30 Nm leaves a gear drive through this shaft, in both directions, at up to 300 rpm. Stations are in mm, rearward from the case's front face. The next module is driven by a 3/8 inch square, 9.5 across flats, whose tip lies at -35. A lip seal for a 15 mm shaft sits at -20.5 to -13.5. Bearings of 15 x 32 x 9 sit at -4 to 5 and 56 to 65; the shaft enters the front one from the rear, and a circlip holds the rear one. The output wheel, bore 18, sits at 29.5 to 51.5 with a 6 x 6 x 18 key and brings a tooth force of 1,420 N. Another wheel, 45.9 in diameter, turns 31.5 away between 16.5 and 28.5. The housing's room ends at 68.5. We make 300 drives a year.

The square sets the material. In torsion it sees 30,000 / (0.208 x 9.5³) = 168 MPa at every tightening, so the shaft is 42CrMo4, hardened after turning and milling, ground between centres and blackened.

The seal, the front bearing and the wheel go on from the front end, so the diameters grow rearward as far as the wheel's shoulder. A 12 mm tip carries the square. The seal track is 14.95 mm and slips through the front bearing. Then come the 15 mm journal, a 16.5 mm body, the 18 mm wheel seat and a 20 mm collar that stops the wheel.

The neighbouring wheel limits the body: 31.5 - 22.96 leaves 8.54 mm, and a radius of 8.25 passes it by 0.29 mm.

The wheel seat is up to 0.04 mm oversize for a press fit, with a keyseat as a second path for the torque. Behind the collar, a second 15 mm journal takes the rear bearing and its circlip. Each ground seat has a relief 0.2 mm deep at its shoulder.

The model, in CadQuery:

```python
"""Output shaft."""

from math import radians, tan
import cadquery as cq

WIDTH_2 = 22
WHEEL_2_Y = 29.5
WHEEL_2_BORE = 18
KEY_6 = (6, 3.5, 2.8)
KEYWAY_R = 0.5
KEY_2_L = 18
KEY_2_Y = 40
PRESS = 0.04
SEAT_FIT = 0.009
LEAD = 0.5
RELIEF_W, RELIEF_DEEP = 1.2, 0.2  # grinding reliefs
CENTRE_D, CENTRE_PILOT, CENTRE_DEEP = 3.4, 1.6, 3.5  # DIN 332 A centre holes
B6002 = (15, 32, 9, 20.4)
CLIP_15 = (14.3, 1, 2.2, 3.6)
CLIP_PLAY = 0.1
OUT_FRONT_Y = -4
OUT_REAR_Y = 56
TIP_Y, TIP_D, TIP_EDGE, SQUARE, SQUARE_L = -35, 12, 1.5, 9.5, 8.5  # across flats as the 3/8 inch square drive of ISO 1174
SEAL_TRACK_Y, SEAL_TRACK_D, OUT_BODY_D, OUT_COLLAR_D, OUT_END_Y = -21, 14.95, 16.5, 20, 67.8


def half_section(points):
    """The section of a round piece, from (radius, z) corners."""
    return cq.Workplane("XZ").polyline(points).close()


def relief(d, start, stock_r):
    """A grinding relief in a seat of diameter d, from the seat's surface toward a shoulder behind it."""
    return [(stock_r, start - RELIEF_W), (d / 2 - RELIEF_DEEP, start - RELIEF_W), (d / 2 - RELIEF_DEEP, start)]


def relief_behind(d, start, stock_r):
    """The same, from a shoulder in front of the seat."""
    return [(d / 2 - RELIEF_DEEP, start), (d / 2 - RELIEF_DEEP, start + RELIEF_W), (stock_r, start + RELIEF_W)]


def clip_groove(clip, start, r):
    end = start + clip[1] + CLIP_PLAY
    return [(r, start), (clip[0] / 2, start), (clip[0] / 2, end), (r, end)]


def centre_hole(end, way, d=CENTRE_D):
    cone = (d - CENTRE_PILOT) / 2 / tan(radians(30))
    return half_section([(0, end), (d / 2, end), (CENTRE_PILOT / 2, end + way * cone), (CENTRE_PILOT / 2, end + way * (CENTRE_DEEP - 0.5)),
                         (0, end + way * CENTRE_DEEP)]).revolve(360, (0, 0, 0), (0, 1, 0))


def keyseat(d, key, length, middle):
    """The floor of a keyseat on the +x side of a shaft."""
    floor = cq.Plane(origin=(d / 2 - key[1], 0, middle), xDir=(0, 0, 1), normal=(1, 0, 0))
    return cq.Workplane(floor).slot2D(length, key[0])


def keyseat_room(d, key, length, middle):
    return keyseat(d, key, length, middle).extrude(key[0]).faces("<X").edges().fillet(KEYWAY_R)


def output_profile():
    track, journal, seat = SEAL_TRACK_D / 2, (B6002[0] + SEAT_FIT) / 2, (WHEEL_2_BORE + PRESS) / 2
    tip, body, collar = TIP_D / 2, OUT_BODY_D / 2, OUT_COLLAR_D / 2
    shoulder, wheel_end = OUT_FRONT_Y + B6002[2], WHEEL_2_Y + WIDTH_2
    return [(tip - TIP_EDGE, TIP_Y), (tip, TIP_Y + TIP_EDGE), (tip, SEAL_TRACK_Y), (track - LEAD, SEAL_TRACK_Y), (track, SEAL_TRACK_Y + 2 * LEAD),
            (track, OUT_FRONT_Y - 2), (journal, OUT_FRONT_Y - 1), *relief(B6002[0], shoulder, journal), (body, shoulder),
            (body, WHEEL_2_Y - 0.2), (seat, WHEEL_2_Y + 1), *relief(WHEEL_2_BORE, wheel_end, seat), (collar, wheel_end), (collar, OUT_REAR_Y),
            *relief_behind(B6002[0], OUT_REAR_Y, journal), *clip_groove(CLIP_15, OUT_REAR_Y + B6002[2], journal),
            (journal, OUT_END_Y - LEAD), (journal - LEAD, OUT_END_Y)]


around_square = cq.Workplane("XY", origin=(0, 0, TIP_Y)).circle(TIP_D).rect(SQUARE, SQUARE).extrude(SQUARE_L)

shaft = (
    half_section([(0, TIP_Y), *output_profile(), (0, OUT_END_Y)])
    .revolve(360, (0, 0, 0), (0, 1, 0))
    .cut(around_square)
    .cut(keyseat_room(WHEEL_2_BORE, KEY_6, KEY_2_L, KEY_2_Y))
    .cut(centre_hole(TIP_Y, 1))
    .cut(centre_hole(OUT_END_Y, -1))
)

result = shaft
```
